Behind the brake's pushrod sits a load cell, and this part holds it while the rod slides through. Datum: the rod's axis where it crosses the swivel axis.

The part swivels between two 3 mm plates whose inner faces are 28 mm apart, centred on the rod. Each plate has a plain bush with an 8 mm bore and a 1 mm flange on the inside. One plate lies flat against a wall, so nothing may come out beyond the plates. The rod is 9.95 mm and runs in a wrapped bush, 12 mm outside and 10 mm long. The cell is 25 mm across, bored for the rod, and needs a flat behind its whole face. It has two M3 threads, 6 mm deep, 9 mm either side of the rod, square to the swivel axis; we stock M3 × 14 screws.

The cell pushes rearward with 1170 N. Indoors, 400 a year.

1170 N on two stubs is 585 N each. With 2.7 mm from the body to the middle of the plate, a 7.95 mm stub sees about 32 MPa, so stubs turned in one piece with the body are enough. I turn and mill it from 11SMnPb30 and blacken it.

The body is 25.6 mm long, which leaves 0.4 mm of play between the bush flanges. The stubs are 3.9 mm long and end 0.3 mm inside the plates' outer faces.

I start from a 27 mm round and mill two flats 10 mm apart. Each flat is then 25.1 mm high, just enough to back the 25 mm cell. The 10 mm also matches the guide bush, and lets an M3 × 14 screw reach 4 mm into the cell.

The weakest section runs through the 12 mm bore and the two 3.4 mm screw holes. Even with the whole load at the centre it stays under 90 MPa.

CAD program (FreeCAD, mm):

```python
"""Brake seat."""

import FreeCAD as App
import Part
from FreeCAD import Vector

BUSH_OD = 12
BUSH_T = 1
FORK_INSIDE = 28  # between the inner faces of the two plates
SEAT_T = 10
STUB_D = 7.95
STUB_L = 3.9
SEAT_PLAY = 0.4
WIDE_SEAT_D = 27  # its flat backs the whole load cell
M3_CLOSE = 3.4
CELL_SCREWS = ((0, -9), (0, 9))


def seat_width(span):
    return span - 2 * BUSH_T - SEAT_PLAY


def cylinder_x(d, length):
    return Part.makeCylinder(d / 2, length, Vector(-length / 2, 0, 0), Vector(1, 0, 0))


def hole_z(d, x, y):
    return Part.makeCylinder(d / 2, 2 * SEAT_T, Vector(x, y, -SEAT_T))


span = FORK_INSIDE
bore_x = 0
d = WIDE_SEAT_D
screws = CELL_SCREWS

seat = cylinder_x(d, seat_width(span))
stubs = cylinder_x(STUB_D, seat_width(span) + 2 * STUB_L)
slab = Part.makeBox(2 * span, 2 * d, SEAT_T, Vector(-span, -d, -SEAT_T / 2))

holes = [hole_z(BUSH_OD, bore_x, 0)]
holes += [hole_z(M3_CLOSE, x, y) for x, y in screws]

result = seat.common(slab).fuse(stubs).cut(holes)
Part.show(result)
```
